- Job: the wall stave of an oval cask that stands beside the door on its latch side. One a cask, 150 a year.
- Datum: mid-height, on the line where this stave's edge meets the wall above and below the door.
- Wall: 488 mm high, 165.6 mm outer radius at mid-height, drawn in 33 mm at the ends on a 919 mm arc. The stave fills 28.8°. Both heads' tongues, 5.8 mm thick, lie 226 to 231.8 mm from mid-height and end 41.3 to 42.1 mm in from the bilge face along this stave. The heads need room to swell out to 40.8 mm.
- Door: its edge bulges 5 mm past the datum line into this stave at mid-height, and falls 2 mm short of the line at ±123 mm. The gap is to be 2 mm.
- Keeper: flat-backed brass oval, 48 × 17 × 3.5 mm, upright, centred 17 mm from the datum line. It has two 2.5 × 12 mm screws 34 mm apart and takes 100 N outward.
- Door stop: 10 mm thick, on the inner face at mid-height, with two 3 × 20 mm screws 7° and 15° from the datum line.

This is a bent stave with a bowed edge and two fittings. I use quartered oak, steam bent and then routed to an 18 mm wall, with a 6 × 6 mm groove for each head. The blank is 26 mm thick, as the round section is 22.6 mm deep from its crown to its inner corners.

The door-side edge is cut back 7 mm at mid-height, running out to nothing at ±123 mm. That follows the door with a 2 mm gap and leaves the full joint above and below the opening.

The keeper has a flat back and the wall is round, so I sink a flat oval seat 1 mm deep with 0.4 mm of play. The keeper's screws lie 10 mm from the edge, four diameters, against splitting. Their pilots are 9.5 mm deep.

The stop's pilots enter from inside, 11 mm deep, so they do not break through. They lie at mid-height, 17 mm above and below which the keeper's pilots sit, so the two sets never meet.

The part in OpenSCAD (millimetres):

```openscad
// Latch jamb. The origin is the centre of the stave's arc at mid-height, z up;
// the brief's datum lies on the bilge face at the angle SIDE_HALF.

$fn = 96;

WIDTH = 450;
DEPTH = 350;
HEIGHT = 488;
DRAW_IN = 33;
FLAT_ANGLE = 18;
RIM = 8;
RECESS = 12;
SIDE_STAVES = 5;
WALL = 18;
CROZE = 6;
OPENING_H = 246;
DOOR_BOW = 7;
STOP_SCREW_ANGLES = [-15, -7];
STOP_T = 10;
PLATE_L = 48;
PLATE_W = 17;
PLATE_T = 3.5;
PLATE_ANGLE = 15;
PLATE_SET = 10;
SEAT_DEPTH = 1;
SEAT_PLAY = 0.4;
PLATE_SCREW_PITCH = 34;
SMALL_SCREW = [2.5, 12];
STOP_SCREW = [3, 20];

BOW_STEPS = 48;  // facets in each half of the stave's bow
ARC_STEPS = 32;  // facets in each arc of the plate's oval

// Radii of the flat and the tight arcs of a four-centre oval, and their centres' y and x.
function oval_arcs(length, width, angle) =
    let (
        s = sin(angle),
        c = cos(angle),
        between = (length - width) / 2 / (s + c - 1),
        tight = length / 2 - between * s
    )
    [tight + between, tight, between * c, between * s];

// How far inside the bilge the wall lies at height z, at a depth under its face.
function sag(z, depth = 0) = BOW_R - sqrt(pow(BOW_R - depth, 2) - z * z);

END = HEIGHT / 2;
SILL = OPENING_H / 2;
BOW_R = (END * END + DRAW_IN * DRAW_IN) / (2 * DRAW_IN);
TIGHT_R = oval_arcs(WIDTH, DEPTH, FLAT_ANGLE)[1];
SIDE_HALF = (90 - FLAT_ANGLE) / SIDE_STAVES;
CROZE_Z = END - RECESS;
LEDGE_Z = CROZE_Z - CROZE;
CROZE_INSET = sag(LEDGE_Z, WALL) - CROZE;
SEAM_R = (SILL * SILL + DOOR_BOW * DOOR_BOW) / (2 * DOOR_BOW);
KEEPER_AT = SIDE_HALF - (PLATE_SET + DOOR_BOW) / TIGHT_R * 180 / PI;

// Places children on the bilge at angle 0, or out from it: their y up, their z outward.
module on_wall(out = 0) {
    translate([0, -TIGHT_R - out, 0]) rotate([90, 0, 0]) children();
}

// The children swung round the upright axis of the stave's arc.
module turned(angle) {
    rotate([0, 0, angle]) children();
}

// Radius and depth of the pilot hole for a wood screw that passes through so much first.
function pilot(screw, through) =
    [round(10 * 0.7 * screw[0]) / 10 / 2, screw[1] - through + 1];

// A pilot hole's cutter, as long above the face as below it.
module pilot_hole(screw, through) {
    size = pilot(screw, through);
    cylinder(r = size[0], h = 2 * size[1], center = true);
}

// Points of an arc, without its last one.
function arc(r, centre, from, to) = [
    for (i = [0 : ARC_STEPS - 1])
        let (a = from + (to - from) * i / ARC_STEPS)
        centre + r * [cos(a), sin(a)]
];

// The keeper plate's oval, upright.
module plate_outline(play = 0) {
    arcs = oval_arcs(PLATE_L + 2 * play, PLATE_W + 2 * play, PLATE_ANGLE);
    flat = arcs[0];
    tight = arcs[1];
    x = arcs[2];
    y = arcs[3];
    polygon(concat(
        arc(flat, [-x, 0], -PLATE_ANGLE, PLATE_ANGLE),
        arc(tight, [0, y], PLATE_ANGLE, 180 - PLATE_ANGLE),
        arc(flat, [x, 0], 180 - PLATE_ANGLE, 180 + PLATE_ANGLE),
        arc(tight, [0, -y], 180 + PLATE_ANGLE, 360 - PLATE_ANGLE)
    ));
}

// The wall between two joints, with chime and croze.
module side_stave() {
    groove = TIGHT_R - CROZE_INSET;
    ledge = groove - CROZE;
    rim = TIGHT_R - DRAW_IN - RIM;
    bilge_face = [
        for (i = [-BOW_STEPS : BOW_STEPS])
            let (z = END * i / BOW_STEPS) [TIGHT_R - sag(z), z]
    ];
    inner_face = [
        for (i = [-BOW_STEPS : BOW_STEPS])
            let (z = -LEDGE_Z * i / BOW_STEPS) [TIGHT_R - sag(z, WALL), z]
    ];
    turned(-90 - SIDE_HALF)
        rotate_extrude(angle = 2 * SIDE_HALF, $fn = 360)
            polygon(concat(
                bilge_face,
                [[rim, END], [ledge, CROZE_Z], [groove, CROZE_Z], [groove, LEDGE_Z]],
                inner_face,
                [[groove, -LEDGE_Z], [groove, -CROZE_Z], [ledge, -CROZE_Z], [rim, -END]]
            ));
}

// What lies on the door's side of its bowed edge
module doorway() {
    on_wall()
        translate([SEAM_R - DOOR_BOW, 0, 0])
            cylinder(r = SEAM_R, h = DEPTH / 2, center = true, $fn = 1440);
}

// A flat seat
module seat() {
    on_wall(-SEAT_DEPTH) linear_extrude(PLATE_T) plate_outline(SEAT_PLAY);
}

module plate_pilots() {
    on_wall(-SEAT_DEPTH)
        for (y = [-1, 1] * PLATE_SCREW_PITCH / 2)
            translate([0, y, 0]) pilot_hole(SMALL_SCREW, PLATE_T);
}

module stop_pilot() {
    on_wall(-WALL) pilot_hole(STOP_SCREW, STOP_T);
}

difference() {
    side_stave();
    turned(SIDE_HALF) doorway();
    turned(KEEPER_AT) seat();
    turned(KEEPER_AT) plate_pilots();
    for (a = STOP_SCREW_ANGLES)
        turned(SIDE_HALF + a) stop_pilot();
}
```
